Fifteen electronic units and a circuit board go into a sealed plastic case on our survey boat. They lose 130 W, so the case floor has a window for a heat sink. Design the plate that carries them and closes the window. Twelve a year.

Zero is the middle of the case; y runs aft. The flat floor inside is 556 x 406 mm. The window is 300 x 210 mm, centred at y = 55, with a sponge gasket round it. Eight M5 screws come up through the floor at x ±40 and ±120, y -62 and 172. Four M6 case bolts pass down at x ±178, y -102 and 170.

The heat sink, 292 x 202 mm, fills the window and can be tapped M5 midway between fins at 12 mm pitch. The fins run fore and aft, the middle one at x = 0. The units cover 0.080 m² and have two M4 ears each; the board is 100 x 70 mm with six M3 holes. Their layout is yours.

One aluminium plate can be shelf, heat path and window cover at once. I make it 524 x 350 mm. The units and the board cover about 0.087 m² of its 0.183 m², which leaves room for cables, and it overlaps the window on all sides for the gasket.

It is 6 mm thick. That gives M5 more than seven turns, so no loose nuts are needed inside, and it leads heat sideways from units that stand beyond the sink. 5052 sheet conducts well and resists damp.

Thirty M4 threads hold the units, six M3 the board and eight M5 the floor screws. Seven 5.5 mm clearance holes let screws down into the sink. They sit between the units above and midway between the fins below. These seven, eleven of the M4 threads and three of the M3 go right through the plate above the sink, so the sink must be bedded in heat-conducting silicone, and its screws need sealing washers under their heads, or water gets into the case. The case bolts have 6.6 mm holes. They and the floor screws pass through both floor and plate, so they need sealing washers under their heads too.

The outline and clearance holes are laser-cut; the threads are drilled and tapped afterwards. The plate stays flat, with no bends.

The model, in CadQuery:

```python
"""Equipment plate. Takes the units' heat to the sink, and shuts the window in the floor."""

import cadquery as cq

SIDES = (-1, 1)  # starboard, port
M5_CLEAR = 5.5
M6_CLEAR = 6.6
REAR_Y = 128
STAND_X = 178
CASE_Y = 230
WINDOW_L = 210
WINDOW_Y = 55
FLOOR_SCREWS = [(x, WINDOW_Y + k * (WINDOW_L / 2 + 12)) for k in SIDES for x in (-120, -40, 40, 120)]
SINK_SCREWS = [(-138, 26), (-102, -35), (-30, 145), (18, -35), (102, 0), (102, 145), (138, 70)]  # between the units, and between the fins
PLATE_W, PLATE_Y0, PLATE_Y1, PLATE_T = 524, -160, 190, 6
CASE_BOLTS = [(k * STAND_X, y) for y in (REAR_Y - CASE_Y, 170) for k in SIDES]
EAR = 12
UNITS = {  # length, width, height, places (x, y, turn), terminals (x, y, diameter)
    "Computer": (190, 120, 55, [(-150, 95, 0)], {"+": (82, -45, 5), "-": (82, -36, 5), "net": (82, 30, 12), "nav": (82, 8, 10), "pilot": (82, -14, 10)}),
    "Router": (80, 70, 26, [(20, 112, 0)], {"+": (28, -25, 5), "-": (19, -25, 5), "net": (-26, 20, 12), "sonar": (-26, -2, 12), "aerial": (26, 22, 7)}),
    "Navigation unit": (120, 85, 38, [(-185, -25, 0)], {"+": (46, 30, 5), "-": (46, 21, 5), "data": (-10, 28, 10), "fore": (-44, -28, 10), "aft": (-22, -28, 10), "motion": (4, -28, 12), "pulse": (30, -28, 9)}),
    "Converter": (100, 65, 34, [(30, 40, 0)], {"in+": (38, -16, 7), "in-": (38, 6, 7), "+": (-38, -16, 7), "-": (-38, 6, 7)}),
    "Radio modem": (60, 44, 20, [(-215, -135, 0)], {"+": (-20, 13, 5), "-": (-11, 13, 5), "data": (4, -10, 7), "aerial": (20, -10, 8)}),
    "Autopilot": (70, 44, 16, [(-105, -125, 0)], {"radio": (-24, -10, 7), "data": (-24, 10, 7), "battery": (2, -10, 7), "out": (24, 0, 8)}),
    "Control receiver": (40, 26, 12, [(-15, -125, 0)], {"out": (10, 0, 8)}),
    "Motor controller": (100, 75, 32, [(175, 25, 0), (175, 115, 0)], {"+": (-40, -24, 8), "-": (-40, 0, 8), "signal": (-40, 26, 7), "A": (40, -12, 8), "B": (40, 12, 8)}),
    "Motor breaker": (60, 40, 34, [(139, -58, 90), (92, -58, 90)], {"in": (-21, 0, 8), "out": (21, 0, 8)}),
    "Supply breaker": (60, 40, 34, [(45, -58, 90)], {"in": (-21, 0, 6), "out": (21, 0, 6)}),
    "Contactor": (48, 48, 48, [(215, -62, 0)], {"in": (12, 0, 8), "out": (-12, 0, 8), "coil+": (-5, 17, 4), "coil-": (5, 17, 4)}),
    "Battery monitor": (50, 30, 24, [(212, -140, 0)], {"in": (-17, 0, 8), "out": (17, 0, 8), "-": (0, 8, 4), "data": (0, -7, 6)}),
    "Bus bar": (100, 22, 14, [(110, -135, 0)], {"1": (36, 0, 8), "2": (12, 0, 8), "3": (-12, 0, 8), "4": (-36, 0, 8)}),
}
PCB_AT = (-45, -45)
PCB_HOLES = [(45 * i, 30 * j) for j in SIDES for i in (-1, 0, 1)]


def unit_places(name):
    return [cq.Location((x, y, 0), (0, 0, 1), turn) for x, y, turn in UNITS[name][3]]


UNIT_SCREWS = [(place * cq.Location((k * (UNITS[name][0] + EAR) / 2, 0, 0))).toTuple()[0][:2] for name in UNITS for place in unit_places(name) for k in SIDES]
PCB_SCREWS = [(PCB_AT[0] + x, PCB_AT[1] + y) for x, y in PCB_HOLES]
PLATE_THREADS = [(5, FLOOR_SCREWS), (4, UNIT_SCREWS), (3, PCB_SCREWS)]

plate = (
    cq.Workplane("XY")
    .box(PLATE_W, PLATE_Y1 - PLATE_Y0, PLATE_T, centered=(True, True, False))
    .translate((0, (PLATE_Y0 + PLATE_Y1) / 2, 0))
    .edges("|Z")
    .fillet(10)
)
for d, spots in ((M6_CLEAR, CASE_BOLTS), (M5_CLEAR, SINK_SCREWS), *PLATE_THREADS):
    plate = plate.cut(cq.Workplane("XY").pushPoints(spots).circle(d / 2).extrude(PLATE_T))

result = plate
```
